In a cleaning robot, a soft bellows leads dirt from a floating roller unit to the dust bin. Its rear end needs a firm holder that is fitted from below together with the roller unit.

Datum: floor under the robot's centre, y to the rear.
- Two upright grooves in the chassis take the holder: y 13.75 to 15.75, out to x ±33.2, closed at z 51.6.
- The bottom cover, at z 13.2, supports it from below.
- The window behind the grooves narrows to x ±30.6 at its top.
- The bin's wall stands at y 17.6.
- The bellows' end is a tube 55.4 wide, from z 25.2 to 48.0, with 1.5 corners. It must stay tight in the holder, and passes on to the bin.
- Suction up to 3,000 Pa, dust.
- 200,000 a year.

What slides up into two grooves is best a flat plate: 66 mm wide, 1.8 mm thick in the 2 mm grooves, from the cover at z 13.2 up to z 51.2. That leaves 0.4 mm at the top, so the cover can close without forcing it.

A 1.8 mm edge alone is a short bond for a soft tube. A collar on the rear face adds 1.2 mm, which makes 3 mm of glued length and still clears the bin by 0.8 mm. The collar is 59.8 mm wide, so it passes the window. The opening leaves 0.05 mm a side for adhesive.

Even on the whole plate, 3,000 Pa gives only 66 × 38 mm² × 0.003 = 7.5 N, so ABS is strong enough. Plate, opening and collar all run the same way, so a simple two-part injection mould forms them without a side core.

CAD program (OpenSCAD, mm):

```openscad
// Suction port. The bellows is bonded into its collar; it slides up into the chassis, and stands on the bottom cover.

$fn = 96;
eps = 0.01;

WALL = 2.2;  // the robot's mouldings
GLUE_GAP = 0.1;  // bonded seats, on the diameter
BELLY = 11;
SPOUT_HALF = 27;
SPOUT_Z = [26.2, 41];
PORT_HALF = 33;
PORT_Y = [13.8, 15.6];
PORT_TOP = 51.2;
BOOT_TOP = 47;
BOOT_WALL = 0.8;

module rect(x0, x1, y0, y1, r) {
    offset(r = r) offset(delta = -r)
        translate([x0, y0]) square([x1 - x0, y1 - y0]);
}

// The sketch extruded from start to end along y, with its own y upward.
module along_y(start, end) {
    rotate([90, 0, 180])
        translate([0, 0, start]) linear_extrude(end - start) children();
}

module boot_section(top, grow) {
    rect(0.3 - SPOUT_HALF - grow, SPOUT_HALF - 0.3 + grow, SPOUT_Z[0] - grow, top + grow, 0.5 + grow);
}

module port() {
    difference() {
        union() {
            along_y(PORT_Y[0], PORT_Y[1])
                rect(-PORT_HALF, PORT_HALF, BELLY + WALL, PORT_TOP, 1);
            // collar
            along_y(PORT_Y[0] + 0.5, PORT_Y[1] + 1.2)
                boot_section(BOOT_TOP, 3.2);
        }
        // opening
        along_y(PORT_Y[0] - eps, PORT_Y[1] + 1.2 + eps)
            boot_section(BOOT_TOP, 0.2 + BOOT_WALL + GLUE_GAP / 2);
    }
}

port();
```
